Moving half of a free-turning arm joint on a museum figure, used at shoulders and elbows. 24 a year.
- Datum: the pin's axis and the joint's mid-plane.
- Two ball bearings, 12 × 28 × 8, run on the pin. Their inner rings are clamped between 10 below and 12 above the mid-plane, with a 6 mm spacer between. The pin's 16 mm shoulder comes in from below.
- The fork's slot is 25 wide, with its floor 35 from the axis. At the elbow the fork's own collar is 66 in diameter and starts 40 from the axis.
- The arm's tube, 35.44 in diameter, starts 46 from the axis. Two opposite M5 countersunk screws hold it at 59, in line with the pin.
- The elbow bends up to 100°.
- At the shoulder the fork carries a disc, 106 in diameter, with its face 53 from the axis. The arm swings up to 19.5° from square toward it.
- Worst load: 18.5 N m tilting the pin.
- It stays in view and should look like a finished joint.

The tilt sets the bearings' job: their middles are 14 mm apart, so 18.5 N m puts 1.3 kN on each. That calls for a stiff metal seat, so I turn the part from 6061 bar with its tube socket, then mill the blade and bore the seat.

The blade is 24 mm thick, with 0.5 mm free on each side in the fork. The bearings go in from one face against a 2 mm lip. The lip's 24 mm hole lets the pin's shoulder reach the inner ring. The seat is 27.98 mm for a press fit. A radius of 24 mm leaves 10 mm of metal round it, and the tilt stresses that section to about 10 MPa.

The 66 mm collar matches the elbow fork's and also starts 40 mm from the pin. At 100° the two collars pass with about 1 mm between them, so neither can grow. At the shoulder, with the arm 19.5° toward the disc, the collar's tapered end clears it by 0.5 mm. The socket is 35.5 mm wide and 26 mm deep, with its screws halfway.

CAD program (CadQuery, mm):

```python
"""Arm tongue."""

import cadquery as cq

SIDES = 1, -1  # signs for two opposite directions
CLEAR = {2: 2.4, 3: 3.4, 4: 4.5, 5: 5.5, 6: 6.6, 8: 9, 10: 11}
PRESS = 0.02
LEAD = 0.5  # lead-in chamfers
SOCKET = 26
SOCKET_D = 35.5
ARM_JOINT = dict(collar=66, eye=24, blade=24, gap=25, wide=44, neck=40, long=32)
ARM_SEAT = 28 - PRESS


def socket_end(joint):
    return joint["neck"] + joint["long"]


def sink(body, places, m, depth):
    """Clearance holes for ISO 10642 screws."""
    for place in places:
        body = (
            body.copyWorkplane(cq.Workplane(place))
            .pushPoints([(0, 0)])
            .cskHole(CLEAR[m], 2 * 1.12 * m, 90, depth)
        )
    return body


def socket_screws(joint):
    x, r = socket_end(joint) - SOCKET / 2, joint["collar"] / 2
    return [cq.Plane(origin=(x, 0, s * r), xDir=(1, 0, 0), normal=(0, 0, s)) for s in SIDES]


def socket(mouth):
    """Half section of the bore that takes a tube, from its mouth to its floor."""
    r = SOCKET_D / 2
    return [(mouth, r + LEAD), (mouth - LEAD, r), (mouth - SOCKET, r), (mouth - SOCKET, 0)]


def collar(joint):
    r, neck, end = joint["collar"] / 2, joint["neck"], socket_end(joint)
    return (
        cq.Workplane("XY")
        .polyline([(neck, 0), (neck, r), (end - 8, r), (end - 2, r - 3), (end, r - 5), *socket(end)])
        .close()
        .revolve(360, (0, 0, 0), (1, 0, 0))
    )


def blade(eye, neck, thick):
    """The flat blade, round at the pin."""
    return (
        cq.Workplane("XY")
        .moveTo(neck, -eye)
        .lineTo(neck, eye)
        .lineTo(0, eye)
        .threePointArc((-eye, 0), (0, -eye))
        .close()
        .extrude(thick / 2, both=True)
    )


SEAT_LIP = 2
SEAT_HOLE = 24

tongue = (
    blade(ARM_JOINT["eye"], ARM_JOINT["neck"], ARM_JOINT["blade"])
    .faces(">Z")
    .workplane(origin=(0, 0, 0))
    .cboreHole(SEAT_HOLE, ARM_SEAT, ARM_JOINT["blade"] - SEAT_LIP)
    .faces(">Z")
    .edges(cq.selectors.RadiusNthSelector(0))
    .chamfer(LEAD)
)

result = sink(collar(ARM_JOINT).union(tongue), socket_screws(ARM_JOINT), 5, 16)
```
